A small diaphragm pump hangs under a drone's plastic tank, and this part goes between them. Datum: the middle of the pump's place on the tank's flat seat, looking up at it. The tank has four M4 inserts at x ±39, y ±30; because the tank shrinks unevenly, each may be up to 1% of its distance from the centre out of place. The pump has feet of 76 x 50 mm with 4.4 mm holes at x ±32, y ±19 and weighs 0.38 kg. Its fixings must be reachable from below with the tank in place, and nothing may stand proud of the face that lies on the tank. A hard landing at 3 g makes the load 11 N. Leaking pesticide will run over it. We make 2,000 machines a year, one plate each.

Two hole patterns that don't match, one of them wandering: a flat plate solves both. At 2,000 a year a laser cuts it without tooling. I use 2 mm 5052-H32 aluminium, which resists corrosion, and anodise it.

The plate is 92 x 96 mm with R6 corners. For the tank it has four slots, 4.5 mm wide, that point at the centre and give an M4 screw about 1 mm of extra travel along the line on which shrinkage moves the inserts.

For the pump it has four round 4 mm holes at x ±32, y ±19. They take clinch studs, whose heads press in flush, so the upper face lies flat on the tank and the pump's nuts go on from below. The two patterns are 13 mm apart, enough for a screw head beside a stud. An opening of 40 x 72 mm in the middle saves about 14 g. At 11 N, stress is no concern.

The part in build123d (millimetres):

```python
"""Pump plate. Its upper face, on z = 2, lies on the tank's seat; the pump's feet bear on z = 0."""

import math
from build123d import *

QUARTERS = [(1, 1), (-1, 1), (-1, -1), (1, -1)]
PLATE_PLAY = 0.01  # the plates' screws lie in slots that take this scatter of the tank
PUMP_PLATE = (92, 96)
PUMP_PLATE_T = 2
PUMP_PLATE_SCREWS = [(sx * 39, sy * 30) for sx, sy in QUARTERS]
PUMP_SCREWS = [(sx * 32, sy * 19) for sx, sy in QUARTERS]


def lean(depth, angle):
    return abs(depth) * math.tan(math.radians(angle))


ADD = Mode.ADD
CUT = Mode.SUBTRACT


def pegs(places, z0, z1, d, draft=0, mode=ADD, plane=Plane.XY):
    """Bosses or holes of diameter d at z0, narrowing toward z1 by the draft."""
    way, foot = plane.z_dir * (z1 - z0), (Align.CENTER, Align.CENTER, Align.MIN)
    with Locations(*(Plane(plane.from_local_coords((x, y, z0)), plane.x_dir, way) for x, y in places)):
        if draft:
            Cone(d / 2, d / 2 - lean(z1 - z0, draft), abs(z1 - z0), align=foot, mode=mode)
        else:
            Cylinder(d / 2, abs(z1 - z0), align=foot, mode=mode)


def screw_slots(places):
    for x, y in places:
        with Locations((x, y)):
            SlotCenterToCenter(2 * PLATE_PLAY * math.hypot(x, y), 4.5, rotation=math.degrees(math.atan2(y, x)), mode=CUT)


blank = False

with BuildPart() as plate:
    with BuildSketch():
        RectangleRounded(*PUMP_PLATE, 6)
        SlotOverall(72, 40, rotation=90, mode=CUT)
        screw_slots(PUMP_PLATE_SCREWS)
    extrude(amount=PUMP_PLATE_T)
    if not blank:
        pegs(PUMP_SCREWS, 0, PUMP_PLATE_T, 4, mode=CUT)  # for the clinch studs

result = plate.part
```
